Line and bell wires are clamped by hand-tool pressure on the front of a telephone generator's wall box. This part does the clamping.

- It enters a nickelled brass post with a flat 11 mm face and an M4 hole 8.5 mm deep.
- It holds one loop of bare copper wire, 0.5 to 1.5 mm thick, against that face, and must also close flat on the face with no wire.
- Fitters use a flat screwdriver with a blade up to 0.8 mm thick.
- It carries ringing current at up to about 100 V, indoors, and is in full view.
- Each box has four, so 4,000 are needed a year.

Free-cutting brass C360 suits the contact with copper wire and turns quickly from bar at 4,000 a year. The screw is then slit, tumbled and nickelled to match its post.

The head is 11 mm across, like the post's face, which leaves a 3.5 mm ledge round the thread for a 1.5 mm wire. It is 4 mm high. A slot 1 mm wide takes the 0.8 mm blade; at 1.5 mm deep it leaves 2.5 mm of solid head.

The shank is 7 mm long, so it can't bottom in the 8.5 mm hole. With the thickest wire, 5.5 mm of thread is still engaged, nearly eight turns. A relief 3.1 mm in diameter and 1.3 mm long under the head lets it close flat on the post. The head's top edge has a 0.3 mm chamfer.

The part in CadQuery (millimetres):

```python
"""Terminal screw."""

import cadquery as cq

M4_RELIEF = (3.1, 1.3)
TERMINAL_D = 11
HEAD_H = 4
HEAD_CHAMFER = 0.3
SLIT_W = 1
SLIT_DEPTH = 1.5
SCREW_L = 7

result = (
    cq.Workplane("XY", origin=(0, 0, -SCREW_L))
    .circle(4 / 2)
    .extrude(SCREW_L - M4_RELIEF[1])
    .faces(">Z").workplane()
    .circle(M4_RELIEF[0] / 2)
    .extrude(M4_RELIEF[1])
    .faces(">Z").workplane()
    .circle(TERMINAL_D / 2)
    .extrude(HEAD_H)
    .faces(">Z").edges()
    .chamfer(HEAD_CHAMFER)
    .faces(">Z").workplane()
    .rect(2 * TERMINAL_D, SLIT_W)
    .cutBlind(-SLIT_DEPTH)
)
```
